The tipping bed of a small dumper hinges on two short pins, one each side; this is that pin. Take the inner face of the deck's side rail as zero and measure inward. The rail lies from -3.04 to 0, and the bed's rib from 1.26 to 4.3 mm. Both have 4 mm reamed holes. A 0.5 mm shim, 4 × 8 mm, goes on each side of the rib, and the pin must keep the inner one in place.

If the bed is blocked while lifting, each pin takes about 315 N across it. The bed tips 55°. The pin is pushed in from outside the rail, and must come out again to remove the bed. Wet sand gets everywhere. 400 a year, two on each machine.

In shear the pin has plenty in hand: 315 N on a 3.96 mm shank is 26 MPa. Bending matters more. The plates' middles are 4.3 mm apart and both hold the pin square, so it sees about 315 × 4.3 / 2 / 6.1 = 111 MPa. Stainless 303 takes that, turns easily and doesn't rust in place.

A head 7 mm across and 1.7 mm thick stops it against the rail's outside, with a chamfered rim. At the inner end a groove with a 3.2 mm root takes a standard clip. The groove ends 5.9 mm from the rail's inner face and begins at 5.2 mm, so the clip keeps the inner shim beside the rib with 0.4 mm of float.

The groove is inboard of the rib, outside the loaded length. The tip is chamfered to find the second hole.

The model, in OpenSCAD:

```openscad
// Hinge pin, along z. z = 0 is the machine's middle and z runs outboard; the rail's inner face, from which the brief measures inward, is at z = 58.5.

$fn = 96;

T30 = 3.04;
RUN = 0.04;
RAIL_IN = 58.5;
RAIL_OUT = RAIL_IN + T30;
HINGE_PIN_D = 4;
RIB_Y = 54.2;
HINGE_FLOAT = 0.9;

module groove(root, z, width, top = 20) {
    rotate_extrude()
        translate([root, z])
            square([top - root, width]);
}

HINGE_CLIP_Y = RIB_Y - HINGE_FLOAT;

r = (HINGE_PIN_D - RUN) / 2;
end = HINGE_CLIP_Y - 2.2;

difference() {
    rotate_extrude()
        polygon([
            [0, end],
            [r - 0.4, end],
            [r, end + 0.4],
            [r, RAIL_OUT],
            [3.5, RAIL_OUT],
            [3.5, RAIL_OUT + 1.2],
            [3, RAIL_OUT + 1.7],
            [0, RAIL_OUT + 1.7]
        ]);
    groove(1.6, HINGE_CLIP_Y - 0.7, 0.7);
}
```
